The lid of a plug-in power module, which also closes its rear end where cooling air comes in. Datum: module middle, front, underside (x, y, z), in mm.

- Lower shell: a channel with inner faces at x ±35.95, outer faces at ±36.75 and wall tops at z 38.9. It ends at y 185. Nothing may stand outside it, or above z 40.
- Its countersunk holes for M3 screws: both walls, y 35 and 178, z 33.5.
- A fan fills x -34.3 to 5.7 as far as y 29.2, up to z 40.
- The front panel has a lip at lid level, x 7 to 28, to y 4.5, and flanges inside both walls to y 17.
- A circuit board with its top at z 5.6 runs out through the rear; keep metal 2 above it.
- Air: 5.6 l/s, with little resistance. No finger may enter.
- 60,000 a year.

Lid and rear grille are one piece of 0.8 galvanised steel from a progressive die, so the rear needs no part or screws of its own.

The flanges go inside the channel's walls, 11 deep, and carry tapped collars behind the four screw holes. By themselves they would let the lid sink into the channel before the screws are in. Four tabs, 6 wide, are therefore left flat at y 50 and 165 and rest on the wall tops, which puts the lid's top at z 39.7.

The front is cut away over the fan, which is higher than that, and round the panel's lip and flanges.

The end is bent down to z 8.1, 2.5 above the board. Its 55 holes are 4.8 x 4.4, far too small for a finger, with webs of 1.2, which is one and a half thicknesses. They open 1,160 mm², so 5.6 l/s passes at about 4.8 m/s.

The part in FreeCAD (millimetres):

```python
"""Cover."""

import FreeCAD as App
import Part
from FreeCAD import Vector

T = 0.8  # galvanised sheet, all but the front panel; bent at an inside radius of one thickness
BEND = 2 * T  # what a bend takes from an outside face
M3, COLLAR_H = 3, 1  # tapped collars, as high as the hole's metal gives: 3.6 turns of thread
PCB_T = 1.6
RELIEF = 1
MOD_W, MOD_H, MOD_D = 73.5, 40, 185
SHELL_H = MOD_H - 0.3  # only the fan takes the whole height
MOD_IN = MOD_W / 2 - T
FLAT_X = MOD_IN - BEND
FAN_ROOM_X, FAN_ROOM_Y = 6.1, 29.8
PANEL_T = 1.2
PANEL_FLANGE = 17
PANEL_LIP_XS = (7, 28)
PANEL_LIP = 4.5
COVER_FLANGE, COVER_SCREWS = 11, [(35, 33.5), (178, 33.5)]
COVER_TAB_YS, COVER_TAB_W = (50, 165), 6  # the cover rests on the base's walls by these
GRILLE_Z, GRILLE_GAP, GRILLE_HOLE, GRILLE_PITCH, GRILLE_COUNT = 23, 2.5, (4.8, 4.4), (6, 5.6), (11, 5)
STANDOFF_L = 4
BOARD_TOP = STANDOFF_L + PCB_T


def block(x0, x1, y0, y1, z0, z1):
    """A box between three pairs of faces."""
    return Part.makeBox(x1 - x0, y1 - y0, z1 - z0, Vector(x0, y0, z0))


def rounded(box, r, pick):
    """The box with the edges rounded whose bounds are picked."""
    return box.makeFillet(r, [edge for edge in box.Edges if pick(edge.BoundBox)])


def window(u0, u1, v0, v1, depth, r=0.4):
    """A rectangular block between two pairs of edges, from the cover's top down."""
    box = block(min(u0, u1), max(u0, u1), v0, v1, SHELL_H - depth, SHELL_H)
    return rounded(box, r, lambda b: b.ZLength > depth / 2) if r else box


def on_walls(radius):
    """Cylinders at the cover's screws, drawn inward from the outside of both flanges."""
    return [
        Part.makeCylinder(radius, T + COLLAR_H, Vector(side * MOD_IN, y, z), Vector(-side, 0, 0))
        for side in (-1, 1)
        for y, z in COVER_SCREWS
    ]


def top_sides(b):
    """Whether an edge runs along the top of a flange."""
    return b.ZMin > SHELL_H - BEND and b.YLength > 1


def top_rear(b):
    """Whether an edge runs along the top of the grille's rear."""
    return b.ZMin > SHELL_H - BEND and b.YMin > end + RELIEF


front, end = PANEL_T + 0.2, MOD_D - BEND - RELIEF
flange_z = SHELL_H - COVER_FLANGE
outside = block(-MOD_IN, MOD_IN, front, end, flange_z, SHELL_H)
inside = block(-MOD_IN + T, MOD_IN - T, front, end, flange_z, SHELL_H - T)
cover = rounded(outside, BEND, top_sides).cut(rounded(inside, T, top_sides))

# the rear grille
grille_x, grille_z = FLAT_X - 0.4, BOARD_TOP + GRILLE_GAP
outside = block(-grille_x, grille_x, end, MOD_D, grille_z, SHELL_H)
inside = block(-grille_x, grille_x, end, MOD_D - T, grille_z, SHELL_H - T)
grille = rounded(outside, BEND, top_rear).cut(rounded(inside, T, top_rear))
cover = cover.fuse(grille).removeSplitter()

# room for the fan and the panel's flanges
cover = (
    cover.cut(window(-MOD_W, FAN_ROOM_X, -1, FAN_ROOM_Y, COVER_FLANGE))
    .cut(window(0, PANEL_LIP_XS[1] + 0.5, -1, PANEL_LIP + 0.3, COVER_FLANGE))
    .cut(window(FLAT_X - 0.4, MOD_W, -1, PANEL_FLANGE + RELIEF, COVER_FLANGE))
)

for y in COVER_TAB_YS:  # tabs, cut out of the flanges and left flat
    for side in (-1, 1):
        cover = cover.cut(
            window(
                side * (FLAT_X - 0.4),
                side * MOD_W,
                y - COVER_TAB_W / 2 - RELIEF,
                y + COVER_TAB_W / 2 + RELIEF,
                COVER_FLANGE,
                0,
            )
        )
    tab = window(-MOD_W / 2, MOD_W / 2, y - COVER_TAB_W / 2, y + COVER_TAB_W / 2, T, 1)
    cover = cover.fuse(tab).removeSplitter()

# tapped M3 collars
cover = cover.multiFuse(on_walls((M3 + T) / 2)).removeSplitter()
cover = cover.cut(on_walls(M3 / 2))

holes = [
    Part.makeBox(
        GRILLE_HOLE[0],
        T,
        GRILLE_HOLE[1],
        Vector(
            (i - (GRILLE_COUNT[0] - 1) / 2) * GRILLE_PITCH[0] - GRILLE_HOLE[0] / 2,
            MOD_D - T,
            GRILLE_Z + (j - (GRILLE_COUNT[1] - 1) / 2) * GRILLE_PITCH[1] - GRILLE_HOLE[1] / 2,
        ),
    )
    for i in range(GRILLE_COUNT[0])
    for j in range(GRILLE_COUNT[1])
]
result = cover.cut(holes).removeSplitter()
Part.show(result)
```
